Each wheel of a rover turns round its own gearmotor. This part holds the motor and is the wheel's axle. Datum: middle of the tyre, z outward.

- Gearmotor: 42 mm diameter, 161 mm long, face at z 22.2, with a 25 mm pilot and four M4 threads on a 35 mm circle. It goes in from inboard and needs air round it.
- Two sealed bearings, bore 50 mm, sit at z −52 to −45 and 21 to 28. Their inner rings slide on and need 0.2 mm of end play. A 54 mm plate, 3 mm thick, keeps them on; the motor's four screws clamp it to this part's outer end.
- The turning hub has a 63 mm bore between them.
- A 45 mm aluminium leg is welded on square at z −110. On two of the six, 3 mm hinge plates are also welded round the part, 35 mm either side of the leg's centre.
- A cap with a 47.5 mm plug closes the inboard end, held by one M3-size screw from the side at z −154.
- A bump puts 900 N on the wheel at z 0.
- Dusty sites; six a year.

Motor case and stub axle are one tube here, so the wheel's load never reaches the gearhead. It is turned from 6061-T6 bar, which welds to the leg.

The outside is 54 mm up to z −52, where a shoulder locates the inner bearing. From there a 49.95 mm seat runs to z 28.2, which leaves the 0.2 mm of end play. At the leg the wall is 3 mm: 900 N × 0.11 m = 99 Nm over 5.8 cm³ is 17 MPa, low enough for metal that the weld has softened.

The bore is 45 mm, for 1.5 mm of air round the motor, and opens to 48 mm inboard for the cap. A 6 mm floor at the outer end has the pilot hole and four 4.5 mm screw holes.

The part in CadQuery (millimetres):

```python
"""Drive housing. Holds the gearmotor, and is the wheel's stub axle."""

import cadquery as cq

WHEEL_BEARING = (50, 65, 7)  # 6810-2RS
WHEEL_BEARING_Z = (-52, 21)
HOUSING_D, HOUSING_START = 54, -158
HOUSING_MOUTH, HOUSING_BORE, HOUSING_FLOOR = 48, 45, 6
WHEEL_SLIP, WHEEL_FLOAT = 0.05, 0.2  # the standing inner rings slide on, and have end play
HOUSING_END = WHEEL_BEARING_Z[1] + WHEEL_BEARING[2] + WHEEL_FLOAT
CAP_SCREW_Z = 4
WHEEL_MOTOR_PILOT, WHEEL_MOTOR_SCREW_R = 25, 17.5
CLEAR = {3: 3.4, 4: 4.5, 5: 5.5, 6: 6.6}

WHEEL_FACE = HOUSING_END - HOUSING_FLOOR
MOUTH_END = WHEEL_BEARING_Z[0] - 6

seat, shoulder = WHEEL_BEARING[0] - WHEEL_SLIP, WHEEL_BEARING_Z[0]

# The half section, as (radius, z), with its chamfers
section = [
    (HOUSING_MOUTH / 2, HOUSING_START + 0.5),
    (HOUSING_MOUTH / 2 + 0.5, HOUSING_START),
    (HOUSING_D / 2 - 0.5, HOUSING_START),
    (HOUSING_D / 2, HOUSING_START + 0.5),
    (HOUSING_D / 2, shoulder - 0.3),
    (HOUSING_D / 2 - 0.3, shoulder),
    (seat / 2, shoulder),
    (seat / 2, HOUSING_END - 0.8),
    (seat / 2 - 0.8, HOUSING_END),
    (WHEEL_MOTOR_PILOT / 2 + 0.3, HOUSING_END),
    (WHEEL_MOTOR_PILOT / 2, HOUSING_END - 0.3),
    (WHEEL_MOTOR_PILOT / 2, WHEEL_FACE),
    (HOUSING_BORE / 2, WHEEL_FACE),
    (HOUSING_BORE / 2, MOUTH_END),
    (HOUSING_MOUTH / 2, MOUTH_END),
]
part = cq.Workplane("XZ").polyline(section).close().revolve(360, (0, 0), (0, 1))

# Motor screws, through the floor
part = (
    part.copyWorkplane(cq.Workplane("XY", origin=(0, 0, HOUSING_END)))
    .polarArray(WHEEL_MOTOR_SCREW_R, 0, 360, 4)
    .circle(CLEAR[4] / 2)
    .cutBlind(-HOUSING_FLOOR)
)

# Cap screw, through one side of the mouth
part = (
    part.copyWorkplane(cq.Workplane("XZ", origin=(0, -HOUSING_D / 2, HOUSING_START + CAP_SCREW_Z)))
    .circle(CLEAR[3] / 2)
    .cutBlind(-((HOUSING_D - HOUSING_MOUTH) / 2 + 0.5))
)

result = part
```
